This is the belt-side plate of a small marine winch, twenty a year. Positions are (forward −, up +) in mm from the drum's axis. The drum's 28 x 8 mm bearing enters from the inner face and may stand 1.5 mm proud. A gear motor sits inside at (−138.2, −56), with a 25 mm pilot and four M3 screws on a 35 mm circle. A lead screw's 10 mm bush is at (−136, 15). Two guide rods end against the plate at (−136, 43) and (−136, −13), in 9.6 and 6.4 mm seats. A belt tensioner needs an M5 thread at (−56.9, −56.8). The base lies 85.6 below, with M4 screws coming up at −122, −100, −24 and 38. A cover lies 84.5 above, with M4 screws at ±7. The tether pulls with up to 190 N and the belt with 250 N. The box leaves 168 mm in front of the axis and 88 behind. It's damp and salty.

Bearing, motor and guide must keep their distances, so one plate carries them all. It is milled from 7.94 mm 6061-T6. Milling also gives the bearing its tight 27.99 mm seat.

The seat is 6.5 mm deep and ends on a 1.4 mm lip with a 24 mm hole, which locates the bearing sideways. The rods' seats are blind, 5 mm deep, so the rods are caught without screws.

Base and cover screws go into the plate's edges. An M4 thread in the middle of 7.94 mm leaves about 2 mm on each side, and the threads are 10 mm deep. The motor's pilot hole is 25.2 mm.

Only a 26 mm tongue rises to the cover, since just two screws meet it there. Three windows with 6 mm corners take out metal between the seats, and the outline's inside corners are rounded for the cutter.

The model, in CadQuery:

```python
"""Right cheek, the belt-side plate. x runs to the rear and y up, and the drum's axis is at (62, 490); the inner face is z = 0 and the outer one z = 7.94. With side = -1 the same code draws the winch's left plate."""

import math
import cadquery as cq

PITCH = {3: 0.5, 4: 0.7, 5: 0.8, 6: 1, 8: 1.25, 10: 1.5}  # ISO 261 coarse
CLEAR = {3: 3.4, 4: 4.5, 5: 5.5, 6: 6.6, 8: 9, 10: 11}  # ISO 273 medium
LEAD_IN = 0.4
M3_SINK = 6.35
FLOOR_SLEEVE = 1.52
BEAM_Z = 375
RAIL_SADDLE_H = 26
BOX_Z = BEAM_Z + RAIL_SADDLE_H
BOX_WALL = 1.5
BOX_H = 133
BOX_LID_ROWS = [(-10, 270.5, 290.5, 0, 23), (2, 268.5, 288.5, 0, 22), (18, 244, 236, 11, 24), (32, 212, 168, 26, 26), (42, 176, 96, 40, 28)]
BOX_LID_BOLT = 7
BASE_T = 1.9
CHEEK_T = 7.94
CHEEK_Z = BOX_Z + FLOOR_SLEEVE + BASE_T
CHEEK_TOP = BOX_Z + BOX_H + BOX_LID_ROWS[-1][0] - BOX_WALL
DOCK_BOLTS = (-38, 38)
CHEEK_BOLTS = (-60, 100)
DRUM_AT = (62, 490)
BEARING_D = 28
BEARING_SEAT = 6.5
BEARING_SHOULDER = 24
BEARING_FIT = 0.01
BELT_PITCH = 5
BELT_C = 149.15
PULLEY_TEETH = (20, 40)
BELT_BACK = 1.17
SHOE_D = 24
SHOE_THROW = 6
SHOE_RUN = 78
WINCH_MOTOR_D = 42
WINCH_MOTOR_Z = 434
WINCH_MOTOR_PCD = 35
WINCH_MOTOR_PILOT = 25
WINCH_MOTOR_AT = (DRUM_AT[0] - math.sqrt(BELT_C**2 - (DRUM_AT[1] - WINCH_MOTOR_Z) ** 2), WINCH_MOTOR_Z)
GUIDE_AT = (-74, 505)
GUIDE_ROD_SEAT = 5
GUIDE_RODS = {"Upper guide rod": (9.525, 9.6, 28), "Lower guide rod": (6.35, 6.4, -28)}  # diameter, seat, height over the screw
GUIDE_BUSH_D = 10
NEMA_BOLTS = 31
NEMA_PILOT = 22
SHEAVE_AT = (37, 16)
HOME_AT = (GUIDE_AT[0] + SHEAVE_AT[0], GUIDE_AT[1] + SHEAVE_AT[1])  # a sensor finds the sheave's pin at the left end of each traverse
SLIP_RING_PCD = 35
WINCH_BOARD_HOLES = (72, 68)
CASE_AT = (-7, 456)
SENSOR = (4, 25)


def grid(size, at=(0, 0)):
    return [(at[0] + i * size[0] / 2, at[1] + j * size[1] / 2) for i in (-1, 1) for j in (-1, 1)]


def ring_of(count, radius, first=0, at=(0, 0)):
    return [(at[0] + radius * math.cos(math.radians(a := first + 360 * k / count)), at[1] + radius * math.sin(math.radians(a))) for k in range(count)]


def holes(d, spots, depth):
    """Cutters that start at the inner face."""
    return cq.Workplane("XY").pushPoints(spots).circle(d / 2).extrude(depth)


def tapped(m, spots, y, way, depth):
    """Cutters for blind threads along y, with their core holes three pitches deeper."""
    mouths = cq.Workplane("XZ", origin=(0, y, outer / 2)).pushPoints([(x, 0) for x in spots])
    thread = mouths.circle(m / 2).extrude(-way * depth)
    core = mouths.circle((m - PITCH[m]) / 2).extrude(-way * (depth + 3 * PITCH[m]))
    return thread.union(core)


def pitch_radius(teeth):
    return teeth * BELT_PITCH / (2 * math.pi)


PULLEY_R = [pitch_radius(teeth) for teeth in PULLEY_TEETH]
BELT_SLOPE = math.asin((PULLEY_R[0] - PULLEY_R[1]) / BELT_C)
BELT_ANGLE = math.atan2(DRUM_AT[1] - WINCH_MOTOR_AT[1], DRUM_AT[0] - WINCH_MOTOR_AT[0]) + BELT_SLOPE
BELT_ALONG = cq.Vector(math.cos(BELT_ANGLE), math.sin(BELT_ANGLE), 0)
BELT_OUT = cq.Vector(BELT_ALONG.y, -BELT_ALONG.x, 0)  # square to the lower run
SHOE_SCREW = (cq.Vector(*WINCH_MOTOR_AT, 0) + BELT_OUT * (PULLEY_R[0] + BELT_BACK + SHOE_D / 2 - SHOE_THROW) + BELT_ALONG * SHOE_RUN).toTuple()[:2]
GUIDE_ROD_SEATS = [(seat_d, (GUIDE_AT[0], GUIDE_AT[1] + up)) for _, seat_d, up in GUIDE_RODS.values()]
WINCH_MOTOR_SCREWS = ring_of(4, WINCH_MOTOR_PCD / 2, 45, WINCH_MOTOR_AT)
STEPPER_SCREWS = grid((NEMA_BOLTS, NEMA_BOLTS), GUIDE_AT)
SLIP_RING_SCREWS = ring_of(3, SLIP_RING_PCD / 2 + 2, 90, DRUM_AT)
WINCH_BOARD_SCREWS = grid(WINCH_BOARD_HOLES, CASE_AT)
CHEEK_BACKS = {1: [(32, 487), (-42, 487), (-52, 528)], -1: [(38, 496), (-26, 496), (-30, 525)]}  # the left one carries the board's case and the home sensor
CHEEK_OUTLINES = {side: [(-103, CHEEK_Z + 6), (-97, CHEEK_Z), (110, CHEEK_Z), (110, CHEEK_Z + 20), (87, 496), (75, 520), (75, CHEEK_TOP), (49, CHEEK_TOP), (49, 513), *back, (-66, 543), (-82, 543), (-97, 528), (-103, 450)]
                  for side, back in CHEEK_BACKS.items()}
STEPPER_SINK, CHEEK_THREAD = 3.3, 10
DRUM_WINDOW, TONGUE_WINDOW = [(37, 420), (101, 420), (87, 467), (37, 467)], [(55, 516), (69, 516), (69, 556), (55, 556)]
CHEEK_WINDOWS = {1: [[(-46, 420), (-10, 420), (-10, 446), (29, 446), (29, 478), (-46, 478)], DRUM_WINDOW, TONGUE_WINDOW],
                 -1: [[(-37, 420), (23, 420), (23, 486), (-37, 486)], DRUM_WINDOW, TONGUE_WINDOW]}

side = 1

outer = side * CHEEK_T

# the outline's inside corners are rounded for the cutter
inside_corners = cq.selectors.BoxSelector((-43, 486, -CHEEK_T), (76, 521, CHEEK_T))
cheek = (
    cq.Workplane("XY")
    .polyline(CHEEK_OUTLINES[side])
    .close()
    .extrude(outer)
    .edges("|Z")
    .edges(inside_corners)
    .fillet(8)
)
for corners in CHEEK_WINDOWS[side]:
    window = cq.Workplane("XY").polyline(corners).close().extrude(outer).edges("|Z").fillet(6)
    cheek = cheek.cut(window)

# the drum's bearing, with a lead-in at the mouth of its seat
bearing_r = (BEARING_D - BEARING_FIT) / 2
lead_in = cq.Solid.makeCone(bearing_r + LEAD_IN, bearing_r - LEAD_IN, 2 * LEAD_IN, cq.Vector(*DRUM_AT, 0), cq.Vector(0, 0, side))
cheek = (
    cheek.cut(holes(BEARING_SHOULDER, [DRUM_AT], outer))
    .cut(holes(2 * bearing_r, [DRUM_AT], side * BEARING_SEAT))
    .cut(cq.Workplane(obj=lead_in))
)

for seat_d, at in GUIDE_ROD_SEATS:
    cheek = cheek.cut(holes(seat_d, [at], side * GUIDE_ROD_SEAT))

if side > 0:
    cheek = (
        cheek.cut(holes(WINCH_MOTOR_PILOT + 0.2, [WINCH_MOTOR_AT], outer))
        .cut(holes(CLEAR[3], WINCH_MOTOR_SCREWS, outer))
        .cut(holes(GUIDE_BUSH_D, [GUIDE_AT], outer))
        .cut(holes(5, [SHOE_SCREW], outer))
    )
else:
    cheek = (
        cheek.cut(holes(WINCH_MOTOR_D + 1, [WINCH_MOTOR_AT], outer))  # the winch motor passes through
        .cut(holes(NEMA_PILOT + 0.5, [GUIDE_AT], outer))
        .cut(holes(CLEAR[3], STEPPER_SCREWS, outer))
        .cut(holes(M3_SINK, STEPPER_SCREWS, -STEPPER_SINK))
        .cut(holes(3, SLIP_RING_SCREWS + WINCH_BOARD_SCREWS, outer))
        .cut(holes(SENSOR[0] + 0.2, [HOME_AT], outer))
    )

lid_bolts = [DRUM_AT[0] + end * BOX_LID_BOLT for end in (-1, 1)]
cheek = (
    cheek.cut(tapped(4, DOCK_BOLTS + CHEEK_BOLTS, CHEEK_Z, 1, CHEEK_THREAD))
    .cut(tapped(4, lid_bolts, CHEEK_TOP, -1, CHEEK_THREAD))
)

result = cheek
```
